In a walking robot, this link joins the torso's roll servo to a hip that yaws inside it. Datum: a point on the upright yaw axis, x away from the torso, z up, mm.

- Roll horn: face at x = -29.5, centre at z = -18.5, 22 across, four M2 threads on a 16 circle. It is the link's only hold on the torso.
- Torso wall with screw heads: up to x = -30.8, and the link sweeps past it.
- Yaw horn: faces down at z = -53, on the datum axis, with the same threads.
- Upper yaw pin: 10 across, from z = 16 to 20.6.
- The hip between them sweeps a radius of 24 on the torso's side and yaws ±70°.
- Worst load: 1.7 N m of bending at the roll horn.
- Twelve a year.

The hip needs holding above and below, so the link is a C with an arm at each end. It is printed in PLA lying on its side, so the beads run round both bends and the load doesn't pull layers apart.

The back is 25 mm wide and 4.5 thick. Even if the whole 1.7 N m crossed it at the horn's lowest screw, where 20.8 mm of width are left, the stress would be 1,700 / 70 = 24 MPa. Its inner face stands 25 mm from the yaw axis, 1 mm outside the hip's sweep. The roll screws are sunk 1.8 mm, which leaves their heads almost flush there.

The lower arm is 4 mm thick, with a 6 mm gusset at its root. The upper arm is 3.5 mm and has a 10.3 mm hole for the pin, chamfered below to lead it in. Both arms end in a half circle about the yaw axis, so no corner stands out as the hip turns.

The part in build123d (millimetres):

```python
"""Coxa fork. Origin on the yaw axis, level with the lift axis; x points away from the torso.
It hangs on the roll horn alone. Walking with the payload bends that shaft by 1.2 N m, which is 24 MPa;
drawing the feet in from the wide stance with it, by up to 1.7 N m, which is 34 MPa and half of what the acetal yields at."""

from build123d import *

ROLL_DROP = 18.5  # roll axis below the lift axis
YAW_R = 102.5
CASE_FACE = 16
HORN_FACE = 21
HORN_PCD = 16
HORN_SHAFT = 8
M2_CLEAR = 2.3
M2_BORE = 4.2
PLAY, EDGE = 0.3, 0.5
FORK_W, FORK_BACK, FORK_BACK_T, FORK_ARM_T = 25, 73, 4.5, 4
FORK_TOP, FORK_HUMP, FORK_GUSSET, FORK_SINK = 20, 1.5, 6, 1.8
YAW_SERVO_DROP = 2 * CASE_FACE
FORK_FLOOR = -YAW_SERVO_DROP - HORN_FACE
PIVOT_D, PIVOT_FLOAT = 10, 0.5


def outline(points):
    """A polygon, anticlockwise whichever way its corners are listed."""
    area = sum(a[0] * b[1] - a[1] * b[0] for a, b in zip(points, points[1:] + points[:1]))
    return Face(Wire.make_polygon([Vector(*p) for p in (points if area > 0 else points[::-1])]))


def level(z):
    return Plane.XY.offset(z)


back, inner, tip = FORK_BACK - YAW_R, FORK_BACK + FORK_BACK_T - YAW_R, FORK_W / 2
bottom, roof = FORK_FLOOR - FORK_ARM_T, CASE_FACE + PIVOT_FLOAT
with BuildPart() as fork:
    with BuildSketch(Plane.XZ) as side:
        add(outline([(back, bottom), (tip, bottom), (tip, FORK_FLOOR), (inner + FORK_GUSSET, FORK_FLOOR), (inner, FORK_FLOOR + FORK_GUSSET), (inner, roof),
                     (tip, roof), (tip, FORK_TOP), (back + 15, FORK_TOP), (back + 9, FORK_TOP + FORK_HUMP), (back, FORK_TOP + FORK_HUMP)]))
        corners = side.vertices()
        fillet([v for v in corners if abs(v.X - back) < 0.01], 3)
        fillet([v for v in side.vertices() if v.Y > FORK_TOP - 0.01 and back + 8 < v.X < 0], 10)
        fillet([v for v in side.vertices() if abs(v.X - inner) < 0.01 and v.Y > 0], 1)
        fillet([v for v in side.vertices() if inner - 0.01 < v.X < 0 and bottom + 1 < v.Y < 0], 3)
    extrude(amount=FORK_W / 2, both=True)
    with BuildSketch(level(bottom - 1)):
        with Locations((tip, 0)):
            Rectangle(2 * tip, FORK_W + 2)
        Circle(tip, mode=Mode.SUBTRACT)
    extrude(amount=FORK_TOP - bottom + 4, mode=Mode.SUBTRACT)
    with Locations((0, 0, roof)):
        Cylinder(PIVOT_D / 2 + PLAY / 2, 2 * FORK_ARM_T + 2, mode=Mode.SUBTRACT)
        Cone(PIVOT_D / 2 + PLAY / 2 + EDGE, PIVOT_D / 2 + PLAY / 2, EDGE, align=(Align.CENTER, Align.CENTER, Align.MIN), mode=Mode.SUBTRACT)
    # Two AX-12A horn faces
    with BuildSketch(level(bottom)):
        Circle(HORN_SHAFT / 2)
        with PolarLocations(HORN_PCD / 2, 4):
            Circle(M2_CLEAR / 2)
    extrude(amount=FORK_ARM_T, mode=Mode.SUBTRACT)
    roll_face = Plane((inner, 0, -ROLL_DROP), x_dir=(0, 1, 0), z_dir=(1, 0, 0))
    with Locations(roll_face):
        Hole(HORN_SHAFT / 2, FORK_BACK_T)
        with PolarLocations(HORN_PCD / 2, 4):
            Cylinder(M2_CLEAR / 2, 2 * FORK_BACK_T, mode=Mode.SUBTRACT)
            Cylinder(M2_BORE / 2, 2 * FORK_SINK, mode=Mode.SUBTRACT)

result = fork.part
```
